Stiffen the free rear edge of the deck that carries a main landing leg in a 22.5 kg model jet.

The deck is 6 mm plywood, level, from x 1012 to x 1150 mm aft of the nose. Two upright ribs close its sides, with faces at y 172 and y 376 from the centre line. A cross beam supports its front edge; nothing supports the rear one. The leg hangs under the deck; design for its wheel pushing up with 410 N at x 1094, y 279. The retracting leg needs all the space below the deck. Above it 50 mm is free under the skin.

The airframe stays dry inside. Two decks a year, one on each side.

The space below belongs to the leg, so the stiffener stands on the deck's rear edge. It is a plain strip of 4 mm plywood, laser cut like any flat airframe piece and glued to the deck and to both ribs.

It is 203.8 mm long, which leaves 0.1 mm for glue at each rib, and 25.9 mm high. That gives 4 × 25.9³ / 12 = 5,800 mm⁴. The whole 138 mm width of the deck has 138 × 6³ / 12 = 2,500 mm⁴, so the strip more than triples the stiffness even before the two act together.

About 60% of the wheel load, 250 N, reaches this edge. As a beam on two supports the strip sees some 12.5 N m, or 12,500 / 447 = 28 MPa, if the deck gives no help. I cut no holes in it.

CAD program (build123d, mm):

```python
"""Deck beam, drawn lying flat: x is the distance from the aircraft's centre line (the brief's y), y the height above the top of the deck.
z runs aft through the thickness; z = 0 stands 1148 mm aft of the nose."""

import functools
import math
from bisect import bisect
from build123d import *

cached = functools.cache
UP, DOWN = 1, -1
BOND = 0.15
GLUE = 0.1
BODY_HALF = 380
BODY_WALL = 1.7
LEADING_EDGE = [(0, 0), (50, 29), (100, 122), (150, 250), (235, 450), (380, 715), (500, 915), (640, 1102), (800, 1255), (1030, 1420), (1300, 1591), (1650, 1806)]  # y, x
BODY_ROWS = [  # x, deck on the centre line and at the wing root, belly on the centre line and at the wing root
    (0, 117, 88, 143, 122), (400, 115, 85, 140, 112), (700, 107, 79, 131, 95), (900, 99, 74, 124, 85), (1090, 88, 70, 117, 79),
    (1250, 73, 63, 106, 72), (1430, 44, 40, 80, 59), (1630, 7, 6, 40, 38), (1750, -18, -18, 20, 20)]
BODY_NOSE = ((118, 230), (262, 300))  # length over which deck and belly round off to the leading edge: centre line, wing root


def faired(xs, ys):
    """The natural cubic spline through the offsets, as a function."""
    h = [b - a for a, b in zip(xs, xs[1:])]
    diagonal, right, bend = [1.0], [0.0], [0.0] * len(xs)
    for i in range(1, len(h)):
        carry = h[i - 1] / diagonal[-1] if i > 1 else 0
        diagonal.append(2 * (h[i - 1] + h[i]) - carry * h[i - 1])
        right.append(6 * ((ys[i + 1] - ys[i]) / h[i] - (ys[i] - ys[i - 1]) / h[i - 1]) - carry * right[-1])
    for i in range(len(h) - 1, 0, -1):
        bend[i] = (right[i] - h[i] * bend[i + 1]) / diagonal[i]

    def curve(x):
        i = min(max(bisect(xs, x) - 1, 0), len(h) - 1)
        a, b = (xs[i + 1] - x) / h[i], (x - xs[i]) / h[i]
        return a * ys[i] + b * ys[i + 1] + ((a ** 3 - a) * bend[i] + (b ** 3 - b) * bend[i + 1]) * h[i] ** 2 / 6
    return curve


def mix(a, b, t):
    return a + (b - a) * t


def steps(a, b, count):
    return [mix(a, b, k / count) for k in range(count + 1)]


def columns(rows):
    first, *others = zip(*rows)
    return [faired(first, other) for other in others]


leading_edge, = columns([(-y, x) for y, x in LEADING_EDGE[:0:-1]] + LEADING_EDGE)
deck_mid, deck_root, belly_mid, belly_root = columns(BODY_ROWS)


def body_height(aft, y, side):
    """Height of deck or belly, so far aft of the leading edge."""
    x, out = leading_edge(y) + aft, (y / BODY_HALF) ** 2
    if side == UP:
        return mix(deck_mid(x), deck_root(x), out) * math.sqrt(1 - math.exp(-aft / mix(*BODY_NOSE[0], out)))
    return -mix(belly_mid(x), belly_root(x), out) * math.sqrt(math.tanh(aft / mix(*BODY_NOSE[1], out)))


class Panel:
    """A lifting surface in its own frame: x along the chord, y along the span, z from its mould line."""

    def __init__(self, front, height, wall, stations):
        self.front, self.height, self.wall, self.stations = front, height, wall, stations

    def point(self, s, y, side, depth=0.0):
        """The point s squared aft of the leading edge at station y, moved in by depth, and still at that station."""
        def outside(s, v):
            return self.front(v) + s * s, self.height(s * s, v, side if s >= 0 else -side)

        v = y
        for _ in range(12 if depth else 1):
            (x, z), (xs, zs), (xv, zv) = outside(s, v), outside(s + 1e-4, v), outside(s, v + 1e-3)
            normal = (-(zs - z) * 1e-3, (zs - z) * (xv - x) - (xs - x) * (zv - z), (xs - x) * 1e-3)
            inward = -side * depth / math.hypot(*normal)
            if abs(v - (v := y - inward * normal[1])) < 1e-3:
                break
        return x + inward * normal[0], z + inward * normal[2] if s else 0.0

    def z(self, x, y, side, depth=0.0):
        """Height of the surface that lies depth under the outside."""
        if not depth:
            return self.height(max(x - self.front(y), 0), y, side)
        low, high = 0.0, math.sqrt(max(x - self.front(y), 0) + 4 * abs(depth)) + 1
        for _ in range(19):
            s = (low + high) / 2
            low, high = (s, high) if self.point(s, y, side, depth)[0] < x else (low, s)
        return self.point(s, y, side, depth)[1]

    def curve(self, y, end, side, depth=0.0, count=32):
        """The section at station y, from the leading edge to x = end."""
        reach = math.sqrt(end - self.front(y))
        points = [self.point(s, y, side, depth) for s in steps(0, reach, count)]
        return Edge.make_spline([Vector(x, y, z) for x, z in points], parameters=list(range(count + 1)))

    def tangent(self, x, y, side, depth=0.0, toward=(1, 0)):
        """The place on that surface, with its z pointing out of the aircraft."""
        at = Vector(x, y, self.z(x, y, side, depth))
        along, across = (Vector(u, v, (self.z(x + u, y + v, side, depth) - self.z(x - u, y - v, side, depth)) / 2) for u, v in (toward, (-toward[1], toward[0])))
        return Plane(at, x_dir=along, z_dir=along.cross(across) * side).location

    def skin(self, side, end, stations=None):
        """One skin as a solid, lofted through its thin sections."""
        wires = []
        for y in stations or self.stations:
            outer, inner = (self.curve(y, end(y), side, depth) for depth in (0, self.wall))
            wires.append(Wire([outer, Edge.make_line(outer @ 1, inner @ 1), inner, Edge.make_line(inner @ 0, outer @ 0)]))
        return Solid.make_loft(wires)

    def room(self, face, depth, xs, ys):
        """What lies between the mould line and the surface that is depth under that skin."""
        wires = []
        for x in steps(*xs, 6):
            arch = Edge.make_spline([Vector(x, y, self.z(x, y, face, depth)) for y in steps(*ys, 8)], parameters=list(range(9)))
            wires.append(Wire([arch, *Wire.make_polygon([arch @ 1, (x, ys[1], 0), (x, ys[0], 0), arch @ 0], close=False).edges()]))
        return Solid.make_loft(wires)


HALF_STATIONS = (12, 25, 40, 56, 74, 95, 120, 150, 185, 225, 265, 305, 345, 385)
BODY = Panel(leading_edge, body_height, BODY_WALL, [-y for y in HALF_STATIONS[::-1]] + [0, *HALF_STATIONS])


class Web:
    """An upright plate between the skins of a panel, on the line through origin; u runs along it from start to end."""
    bond = BOND

    def __init__(self, panel, origin, angle, start, end, thickness):
        self.panel, self.origin, self.thickness = panel, origin, thickness
        self.cos, self.sin = math.cos(math.radians(angle)), math.sin(math.radians(angle))
        self.start, self.end = self.clear_of_nose(start, end), self.clear_of_nose(end, start)
        self.place = Plane((*origin, 0), x_dir=(self.cos, self.sin, 0), z_dir=(self.sin, -self.cos, 0)).location

    def faces(self, u):
        return [(self.origin[0] + u * self.cos + w * self.sin, self.origin[1] + u * self.sin - w * self.cos) for w in (-self.thickness / 2, self.thickness / 2)]

    def clear_of_nose(self, u, other):
        while any(x < self.panel.front(y) + 4 + 4 * self.panel.wall for x, y in self.faces(u)):
            u += math.copysign(0.5, other - u)
        return u

    def edge(self, u, side):
        return side * min(side * self.panel.z(x, y, side, self.panel.wall + self.bond) for x, y in self.faces(u))

    def reach(self, y):
        """The u at which it crosses station y."""
        return (y - self.origin[1]) / self.sin

    def outline(self):
        count = min(max(round((self.end - self.start) / 9), 6), 44)
        stations = [mix(self.start, self.end, (1 - math.cos(t)) / 2) for t in steps(0, math.pi, count)]
        top, bottom = ([(u, self.edge(u, side)) for u in stations] for side in (UP, DOWN))
        with BuildSketch() as sketch:
            with BuildLine():
                Spline(*top)
                Line(top[-1], bottom[-1])
                Spline(*bottom)
                Line(bottom[0], top[0])
            make_face()
        return sketch.sketch

    def windows(self, spans, margin):
        """Lightening holes, which are the cable ways too."""
        with BuildSketch() as sketch:
            for a, b in spans:
                corners = [(u, self.edge(u, side) - side * margin) for u, side in ((a, DOWN), (b, DOWN), (b, UP), (a, UP))]
                add(rounded(corners, min(14, (corners[3][1] - corners[0][1]) / 3, (corners[2][1] - corners[1][1]) / 3, (b - a) / 3)))
        return sketch.sketch


def rounded(corners, radius):
    with BuildSketch() as sketch:
        Polygon(*corners, align=None)
        fillet(sketch.vertices(), radius)
    return sketch.sketch


def oblong(x0, x1, y0, y1):
    with BuildSketch() as sketch:
        with Locations(((x0 + x1) / 2, (y0 + y1) / 2)):
            Rectangle(abs(x1 - x0), abs(y1 - y0))
    return sketch.sketch


THICK_PLY = 4
GEAR_RIB_Y = 170
GEAR_BEAM_X = 1010
ROOT_FACE = BODY_HALF - THICK_PLY - GLUE
GEAR_BEAM = Web(BODY, (GEAR_BEAM_X, 0), 90, GEAR_RIB_Y + THICK_PLY / 2 + GLUE, ROOT_FACE, THICK_PLY)
DECK_BEAM = 26  # height of the beam that stiffens the free edge of a gear deck


@cached
def make_deck_beam():
    with BuildPart() as beam:
        extrude(oblong(GEAR_BEAM.start, ROOT_FACE, GLUE, DECK_BEAM), amount=THICK_PLY / 2, both=True)
    return beam.part


def raised(point, z):
    return Vector(point.X, point.Y, z)


def arch(start, end, z):
    return [start, raised(start, z), raised(end, z), end]


result = make_deck_beam()
```
